- Left wall of a stair-climbing robot's welded body; 50 a year. Datum: y forward from mid-length, z up from the ground. Inner face 180 mm from the centre plane.
- Wheel units: 60 mm spigots at y ±262.5, z 150; four M8 on 85 mm.
- Cross bars: M6 at y ±286 and ±304, z 324; rear 6 mm pins at y -273 and -317.
- Mast-link post at y -332: 10 mm dowels at z 251 and 316; M8 11 mm either side, z 268 and 299. A jam puts 17 kN on the upper dowel, shared with a 6 mm outer brace.
- Welded floor: underside z 156 amidships, z 95 beyond y ±218.
- Cover stand-offs: M4, 197 mm out, z 330, y 0, ±110, ±220.
- Electronics, M3: y ±250, z 229.5 and 306.5; y 0 and -135, z 168.5 and 245.5.
- Skin screws, 3.5 mm: z 260, y -163, -23, 37, 177; z 215, y ±243, ±294.
- Also on the inner face: a welded floor bar, y 73 to 85, z 158 to 198; two stick-on cable mounts, 19 mm square, at y -110, z 305 and y 10, z 310.

The wall has to weld to the floor, carry wheels and a mast post, and offer a ledge for the cover. One laser-cut 5052 sheet with a single bend does all three, since this alloy bends and welds without trouble.

At 3 mm, with the 6 mm brace, the upper dowel bears on 10 x 9 mm: 17 kN gives about 190 MPa. That is just about the sheet's yield, and acceptable only because it is a jam load. It also needs both plates to bear at once, so the dowel holes are laser-cut undersize and reamed to 10 H7 through wall and brace together.

The top edge turns outward into a lip that reaches 206 mm from the centre and takes the stand-offs. It stops at y ±255. Beyond a 4 mm relief the ends stay flat up to z 330, so the cross bars and the post bolt to plain sheet. The lower edge is cut up to z 156 between y ±207 to follow the raised floor. Two rounded windows, 200 x 28 and 90 x 54 mm, save weight between the fixing points. The longer one stops at z 298, 2.5 mm below the cable mount at y 10: at 42 mm high it would reach z 312 and leave the mount only 7.5 of its 19 mm height to stick to. Its corners are 13 mm, since its height has no room for the other window's 20 mm. Small holes are drilled and tapped after bending.

The model, in build123d:

```python
"""Tub side left."""

from build123d import *

X = Vector(1, 0, 0)
Z = Vector(0, 0, 1)
CUT = Mode.SUBTRACT
SIDES = (1, -1)  # right, left
CORNERS = [(s, e) for e in (-1, 1) for s in SIDES]  # (side, end)
CLEAR = {3: 3.4, 4: 4.5, 5: 5.5, 6: 6.6, 8: 9}  # ISO 273 medium
TAPPING_CLEAR = 3.9
WHEEL_D = 300
WHEELBASE = 525
AXLE_Y, AXLE_Z = WHEELBASE / 2, WHEEL_D / 2
SPIGOT_D = 60
FLANGE_PCD = 85
SHEET, BEND_R = 3, 4
TUB_X, TUB_Z, TUB_TOP, TUB_LIP_X, TUB_LIP_Y, TROUGH_Y = 183, 95, 330, 206, 255, 298
BELLY_Z = 152
ARCH_Y = 207
SKID = (358, 424, 4)
ARCH_Z = BELLY_Z + SKID[2]
WALL_X = TUB_X - SHEET
DECK_Z = TUB_TOP + SHEET
TUB_END = [(TROUGH_Y, 106), (338, 192), (354, 266), (354, 322), (346, TUB_TOP)]
WALL_WINDOWS = [((145, 207), (90, 54, 20)), ((10, 284), (200, 28, 13))]  # middle; length, height, corner radius. The longer one ends below a cable mount
BAR_T = 12
BAR_Y = 295
BAR_BOLT = 9
BAR_PIN = 22
BAR_PIN_SIZE = (6, 22)
BAR_Z = TUB_TOP - BAR_T / 2
LIP_SCREW_X = 197
LIP_SCREW_YS = (-220, -110, 0, 110, 220)
STANDOFF_D = 7.1
WAIST_Y, WAIST_L = -193, 200
FENDER_RIB_Z, WAIST_RIB_Z, WAIST_SCREW, FENDER_SCREW_YS = 215, 260, 70, (243, 294)
HINGE_Y = -BAR_Y
LINK_Y = -332
POST_BOLTS = [(y, z) for y in (-11, 11) for z in (268, 299)]
POST_DOWEL, POST_DOWEL_ZS = (10, 24), (251, 316)
DRIVER, CONVERTER, COMPUTER, ROUTER = (90, 64, 28), (80, 64, 32), (130, 64, 42), (76, 64, 26)
EAR = 13
DRIVER_Y, DRIVER_Z, UNIT_Z = 250, 268, 207
DRIVER_ATS = [(s, e * DRIVER_Y, DRIVER_Z) for s, e in CORNERS] + [(1, 10, UNIT_Z)]  # (side, y, z)
CONVERTER_AT, COMPUTER_AT, ROUTER_AT = (1, -135, UNIT_Z), (-1, 0, UNIT_Z), (-1, -135, UNIT_Z)


def ears(size):
    return [(0, s * (size[1] + EAR) / 2) for s in SIDES]


def at(point, way=Z, across=None):
    return Location(Plane(origin=point, z_dir=way, x_dir=across))


def block(xs, ys, zs, mode=Mode.ADD):
    with Locations(tuple((a + b) / 2 for a, b in (xs, ys, zs))):
        Box(*(abs(b - a) for a, b in (xs, ys, zs)), mode=mode)


def boss(place, d, z0, z1, mode=Mode.ADD):
    with Locations(place * Pos(0, 0, (z0 + z1) / 2)):
        Cylinder(d / 2, abs(z1 - z0), mode=mode)


def hole(point, way, d, depth):
    boss(at(point, way), d, 0, depth, CUT)


def outline(plane, points, grow=0):
    with BuildSketch(plane) as sketch:
        Polygon(*points, align=None)
        if grow:
            offset(amount=grow, kind=Kind.INTERSECTION)
    return sketch.sketch


def bent(plane, middle, thick, radius):
    """The section of a bent sheet, from the corners of its middle line."""
    with BuildSketch(plane) as sketch:
        with BuildLine():
            FilletPolyline(*middle, radius=radius + thick / 2)
        trace(line_width=thick)
    return sketch.sketch


WAIST_YS = (WAIST_Y + WAIST_L / 2, WAIST_Y + 1.5 * WAIST_L)
FENDER_HOLE_YS = [-e * y for e in SIDES for y in FENDER_SCREW_YS]
COVER_SCREW_YS = [y + e * WAIST_SCREW for y in WAIST_YS for e in SIDES]
WALL_UNITS = [(DRIVER, p) for p in DRIVER_ATS] + [(CONVERTER, CONVERTER_AT), (COMPUTER, COMPUTER_AT), (ROUTER, ROUTER_AT)]
WALL_SCREWS = [(s, y, z + dz) for size, (s, y, z) in WALL_UNITS for _, dz in ears(size)]
s = -1

half = SHEET / 2
middle = [(s * x, z) for x, z in [(TUB_LIP_X, TUB_TOP - half), (TUB_X - half, TUB_TOP - half), (TUB_X - half, TUB_Z)]]
relief_y, relief_z = TUB_LIP_Y + 4, TUB_TOP - SHEET - BEND_R - 3
with BuildPart() as wall:
    extrude(bent(Plane.XZ, middle, SHEET, BEND_R), TROUGH_Y, both=True)
    for e in SIDES:
        block((0, s * 250), (e * TUB_LIP_Y, e * 300), (relief_z, DECK_Z), CUT)
        end = [(e * y, z) for y, z in [*TUB_END, (relief_y, TUB_TOP), (relief_y, TUB_END[0][1])]]
        extrude(outline(Plane.YZ.offset(s * (TUB_X - half)), end), half, both=True)
    with BuildSketch(Plane.YZ):
        RectangleRounded(2 * ARCH_Y, 2 * ARCH_Z, 12)
        with Locations((-AXLE_Y, AXLE_Z), (AXLE_Y, AXLE_Z)):
            Circle(SPIGOT_D / 2)
            with PolarLocations(FLANGE_PCD / 2, 4, 45):
                Circle(CLEAR[8] / 2)
        with Locations(*[(e * BAR_Y + k * BAR_BOLT, BAR_Z) for k, e in CORNERS]):
            Circle(CLEAR[6] / 2)
        with Locations(*[(LINK_Y + y, z) for y, z in POST_BOLTS]):
            Circle(CLEAR[8] / 2)
        with Locations(*[(LINK_Y, z) for z in POST_DOWEL_ZS]):
            Circle(POST_DOWEL[0] / 2)
        with Locations(*[(HINGE_Y + e * BAR_PIN, BAR_Z) for e in SIDES]):
            Circle(BAR_PIN_SIZE[0] / 2)
        with Locations(*[(y, WAIST_RIB_Z) for y in COVER_SCREW_YS], *[(y, FENDER_RIB_Z) for y in FENDER_HOLE_YS]):
            Circle(TAPPING_CLEAR / 2)
        for middle, size in WALL_WINDOWS:
            with Locations(middle):
                RectangleRounded(*size)
    extrude(amount=TUB_X, both=True, mode=CUT)
    for hand, y, z in WALL_SCREWS:
        if hand == s:
            hole((s * WALL_X, y, z), s * X, 3, SHEET)
    for y in LIP_SCREW_YS:
        hole((s * LIP_SCREW_X, y, TUB_TOP), -Z, STANDOFF_D, SHEET)

result = wall.part
```
